In our electron column the beam runs in vacuum, while the coils round it stay in air. I want one tube that keeps the two apart, to serve in two places: the final lens with its scan coils, and the condenser lenses.

Heights are from the shoulder on which the tube stands. A second shoulder faces it at 125 mm. O-rings of 8 mm bore and 2 mm cord grip the tube at about 6 and 108 mm. Between them, coil former and lens poles have bores of 8.1 mm. In the final lens, a 5 mm tube at 1 kV runs along the axis inside yours, which is earthed.

The magnetic fields must reach the beam undisturbed. The scan field moves on every 10 µs at the fastest. Outside is 1 bar. With two per microscope, make it 120 a year.

The fields have to pass through this tube as if it were not there, so the material comes first. 316 is practically non-magnetic and a poor conductor. A changing scan field drives eddy currents in the wall, which die away in about μ0 x radius x wall/(2 x resistivity) = 1.26e-6 x 0.0035 x 0.001/(2 x 7.4e-7) = 3 µs. That is within the 10 µs of one picture point; copper would take some forty times as long.

- **Outside:** 8 mm, the O-rings' bore. Smooth drawn tube seals as it comes, so its outside needs no machining between the ends. Both ends pass through the O-rings, though. With the usual squeeze of a fifth of their 2 mm cord, these stand 0.4 mm inside the tube's 8 mm all round, and a sawn edge would cut them. So both ends have a smooth outside chamfer, 0.4 mm deep and 1.1 mm long, which starts at 7.2 mm and opens the rings gently. The shoulders' bores may then be 7 mm at most, so that the ends still rest on them. The bore is deburred, as a burr would narrow the gap to the tube at 1 kV.
- **Bore:** 6 mm. It leaves 0.5 mm round the tube at 1 kV. The 1 mm wall carries the air's pressure with 0.1 x 4/1 = 0.4 MPa.
- **Length:** 124.5 mm, so that 0.5 mm of play remains between the shoulders. The tube is never squeezed when the column is screwed together, yet always reaches well past both seals.

The part in CadQuery (millimetres):

```python
"""Liner tube."""

import cadquery as cq

SCAN_Z = (112, 212)
LINER_D = 8
LINER_SEATS = (7, 18)
LINER_SPAN = SCAN_Z[1] - SCAN_Z[0]
LEAD_IN = (0.4, 1.1)  # depth and length of the chamfers that open the O-rings


def make_ring(outside, bore, length):
    """A tube, or a solid rod if bore is 0, from z = 0 up, with both ends chamfered outside."""
    r, (deep, long) = outside / 2, LEAD_IN
    side = [(bore / 2, 0), (r - deep, 0), (r, long), (r, length - long), (r - deep, length), (bore / 2, length)]
    return cq.Workplane("XZ").polyline(side).close().revolve(360, (0, 0, 0), (0, 1, 0))


result = make_ring(LINER_D, LINER_D - 2, LINER_SPAN + sum(LINER_SEATS) - 0.5)
```
